- Turns a gas valve on an outdoor cooker. The hand pushes it in 3 mm, then turns it.
- Datum: the panel's face and the stem's axis.
- Stem: 8 mm, with a flat 2.5 mm from the axis from 9 mm up to its end at 25 mm. A bought D-shaped spring clip, 0.4 mm thick and 14 mm long, goes between stem and knob. The knob pulls off by hand.
- Round it stands a lit ring, 60 mm inside and 9 mm high. Inside that: a floor up to 3 mm, a collar 11.5 mm across up to 5.5 mm, and screw heads up to 6.2 mm, 18 to 26 mm from the axis.
- A translucent pointer, 2.5 mm wide, is bonded into the top from 13 mm out to the rim, on the side of the stem's flat. Light from below must reach it.
- Up to 3 N m against the end stop.
- Neighbouring knob 120 mm away.
- 4,000 a year, in rain and sun.

The knob needs a solid feel and a hollow inside for the light, which suits a zinc die casting with satin chrome.

It is 58.4 mm across, so it dips into the lit ring with 0.8 mm or more all round. The lower rim is 7.5 mm above the panel, and 4.5 mm when pushed. The inside is open and clears the screw heads.

A 14 mm hub hangs from the 2 mm top down to 9 mm, and so stays above the collar when pushed. Its D-shaped bore is 16 mm deep: the floor takes the push, the flat the torque. At 3 N m over the clip's 14 mm length the peak pressure on the flat is about 66 MPa, which zinc bears.

Above the bore the hub is cored out, so that no thick lump shrinks under the visible face. A 2.75 mm slot in the top takes the pointer. Walls have draft to leave the die.

CAD program (FreeCAD, mm):

```python
"""Knob. Pushes onto the stem over a spring clip, and pulls off."""

from math import radians, tan

import FreeCAD as App
import Part
from FreeCAD import Vector

KNOB_D, KNOB_Z, KNOB_TOP, KNOB_WALL, KNOB_CHAMFER, KNOB_DRAFT = 58.4, 7.5, 36, 2, 1.2, 0.6
KNOB_RIM = 1.7
HUB_D = 14
HUB_Z = 9
HUB_DRAFT = 0.5
CLIP_T = 0.4
POINTER_W = 2.5
POINTER_FROM = 13
VALVE_DEPTH = 27
STEM_BORE = 8
STEM_TOP = 52
STEM_FLAT = 2.5


def turned(*points):
    """A solid of revolution about z from (radius, z) points."""
    outline = [Vector(r, 0, z) for r, z in points]
    face = Part.Face(Part.makePolygon(outline + outline[:1]))
    return face.revolve(Vector(0, 0, 0), Vector(0, 0, 1), 360)


def fillet_circle(shape, r, z, radius):
    edges = [
        e
        for e in shape.Edges
        if isinstance(e.Curve, Part.Circle)
        and abs(e.Curve.Center.z - z) < 0.01
        and abs(e.Curve.Radius - r) < 0.01
    ]
    return shape.makeFillet(radius, edges)


def core_pin(d, depth, z):
    tip = d / 2 - depth * tan(radians(2.5))
    pin = Part.makeCone(d / 2, tip, depth, Vector(0, 0, z))
    return fillet_circle(pin, tip, z + depth, 0.6)


def stem_core(play, z, depth):
    r, flat = STEM_BORE / 2 + play, STEM_FLAT + play
    draft = depth * tan(radians(HUB_DRAFT))
    core = Part.makeCone(r, r - draft, depth, Vector(0, 0, z))
    # the seam goes to the side that the flat takes off
    core.rotate(Vector(0, 0, 0), Vector(0, 0, 1), 90)
    outline = [
        Vector(-2 * r, flat, z),
        Vector(-2 * r, 2 * r, z),
        Vector(-2 * r, 2 * r, z + depth),
        Vector(-2 * r, flat - draft, z + depth),
    ]
    beyond_flat = Part.Face(Part.makePolygon(outline + outline[:1])).extrude(Vector(4 * r, 0, 0))
    return core.cut(beyond_flat)


def knob_r(z):
    return KNOB_D / 2 - (z - KNOB_Z) * tan(radians(KNOB_DRAFT))


ceiling, edge, seat = KNOB_TOP - KNOB_WALL, KNOB_TOP - KNOB_CHAMFER, STEM_TOP - VALVE_DEPTH
hub_tip = HUB_D / 2 - (ceiling - HUB_Z) * tan(radians(1.1))

knob = turned(
    (0, KNOB_TOP),
    (knob_r(edge) - KNOB_CHAMFER, KNOB_TOP),
    (knob_r(edge), edge),
    (KNOB_D / 2, KNOB_Z),
    (KNOB_D / 2 - KNOB_RIM, KNOB_Z),
    (KNOB_D / 2 - 2.4, ceiling),
    (HUB_D / 2, ceiling),  # hub
    (hub_tip, HUB_Z),
    (0, HUB_Z),
)
knob = fillet_circle(knob, KNOB_D / 2 - 2.4, ceiling, 0.6)
knob = fillet_circle(knob, HUB_D / 2, ceiling, 0.5)

# the flat carries the torque, the floor the push
knob = knob.cut(stem_core(CLIP_T, HUB_Z, seat - HUB_Z))
knob = knob.cut(core_pin(5, ceiling - seat, seat))

pointer = Part.makeBox(
    POINTER_W + 0.25, KNOB_D, KNOB_WALL, Vector(-(POINTER_W + 0.25) / 2, POINTER_FROM, ceiling)
)
result = knob.cut(pointer)
Part.show(result)
```
